- Function: ties the two leg frames of a conveyor stand together lengthways, so that the stand doesn't fold when the robot under it brakes.
- Datum: upper face of the crossbeams, midway between them.
- Neighbours: two steel crossbeams, 40 high, whose facing sides stand 660 apart. The part meets them in line with the legs. The sides are 2 thick and flat only from 6 to 14 and from 26 to 36 below the datum: their upper edge is bevelled, and a groove runs along their middle. Windows 13 wide and 14 high pierce the groove every 30, one of them on the part's middle line.
- The conveyor's frames rest on the crossbeams' upper faces, so nothing may rise above the datum.
- The legs' feet are thin and count as hinges, 361 below the part's middle.
- Load: in the hardest stop the conveyor and its load push with 350 N on each side of the stand, shared by two legs.
- The stand is never taken apart.
- 100 a year.

With hinged feet, the corners at the top must take the whole sway: 175 N x 0.361 m = 63 N m at each end. A flat tie would only keep the distance, so the part needs depth.

I take square tube, 40 x 40 x 2 mm, in S235. Its section modulus is about 3,470 mm³ with its rounded corners, so the stress is 63,000 / 3,470 = 18 MPa. The low stress also keeps the stand stiff. The 40 mm height matches the crossbeams, so the tube lies flush with their upper faces, and its upright walls are welded to their sides. They clear the windows, but touch the sides only above and below the groove. There the moment has a lever of 21 mm: 63,000 / 21 = 3,000 N. The two upper welds are the shorter, 7.7 mm each; with a throat of 2 mm they have 31 mm², so they bear 97 MPa. Fillet welds in S235 may take about 200 MPa, so the joint holds, but it is the weak spot, not the tube.

The ends are sawn square at 660 mm, the distance between the crossbeams. The length thereby sets the spacing of the leg frames while they are welded. There are no holes, and nothing else to machine.

The part in build123d (millimetres):

```python
"""Stretcher. It ties the two leg frames into one stand, which takes the load's inertia in a stop. The origin is the tube's centre, 20 below the datum."""

from build123d import *

STRUT_W = 60
LEG_X = 360
STRETCHER_W, STRETCHER_T, STRETCHER_L = 40, 2, 2 * LEG_X - STRUT_W

with BuildPart() as tube:
    with BuildSketch(Plane.YZ):
        RectangleRounded(STRETCHER_W, STRETCHER_W, 2 * STRETCHER_T)
        RectangleRounded(STRETCHER_W - 2 * STRETCHER_T, STRETCHER_W - 2 * STRETCHER_T, STRETCHER_T, mode=Mode.SUBTRACT)
    extrude(amount=STRETCHER_L / 2, both=True)

result = tube.part
```
